- Feeds and holds a spray head that wets a robot from above, to keep it cool near a fire.
- Datum: the top face of a solenoid valve, with an M22 × 1.5 female thread 14 mm deep and a 14 mm passage.
- A jet plate, 41.9 mm across, lies from 85 to 93 mm above the datum. A 42 mm internal circlip, 1.75 thick, holds it.
- A deflector 68 mm across stands above that plate, on a stem in its middle. Its underside is a cone that falls outward at 35°, from 103 mm high at 23 mm radius to 96 mm at 33 mm radius.
- The spray must leave outward and down, along that cone.
- Water at up to 16 bar. Foam, soot, heat.
- 100 a year.

The body is a cup on a threaded stem. The M22 stem is 12 mm long with a 14 mm passage, and opens into a 37 mm chamber that feeds all the jets alike.

At 85 mm the bore steps out to 42 mm, which gives the jet plate its seat. The circlip's groove is 44.5 mm across and 1.9 wide. At 16 bar the plate pushes up with π × 21² × 1.6 = 2.2 kN, about 13 MPa on the groove's side, and 5 mm of metal stands above it.

The rim is the lower half of the spray slot. From 34 mm radius it rises inward at 35°, parallel to the deflector, and leaves a gap of about 2 mm, so the water leaves as a sheet pointing outward and down.

Everything is round, so it is turned from 6061-T6 in one piece and anodised. The wall round the chamber is mostly 10.5 mm, far more than the pressure needs.

CAD program (CadQuery, mm):

```python
"""Sprinkler body."""

import math
import cadquery as cq


def tan(a):
    return math.tan(math.radians(a))


SPRINKLER_R = 34
SPRINKLER_SLOT = (93, 96)
SPRINKLER_SEAT, SPRAY_FROM, SPRAY_DIP = 85, 24, 35  # eight jets strike the deflector, and leave the slot as a cone of spray that meets the floor 1.3 m out
SPRAY_RISE = (SPRINKLER_R - SPRAY_FROM) * tan(SPRAY_DIP)
ROSE_Z = SPRINKLER_SEAT + 8


def make_sprinkler_body():
    lip = SPRINKLER_SLOT[0]
    top = lip + SPRAY_RISE
    flare = math.hypot(4, 10)
    profile = [
        (7, -12), (10, -12), (11, -11),
        (11, -3), (9.8, -3), (9.8, 0),
        (21, 0), (22 + 4 / flare, 10 / flare), (26, 10), (26, 22),
        (32, 22), (33, 23), (33, 26), (32, 27), (29, 27), (29, 82),
        (SPRINKLER_R - 1, 82), (SPRINKLER_R, 83), (SPRINKLER_R, lip), (SPRAY_FROM, top),
        (21.5, top), (21, top - 0.5),
        (21, ROSE_Z + 1.9), (22.25, ROSE_Z + 1.9), (22.25, ROSE_Z), (21, ROSE_Z),
        (21, SPRINKLER_SEAT), (18.5, SPRINKLER_SEAT), (18.5, 18), (7, 18),
    ]
    return cq.Workplane("XZ").polyline(profile).close().revolve(360, (0, 0), (0, 1))


result = make_sprinkler_body()
```
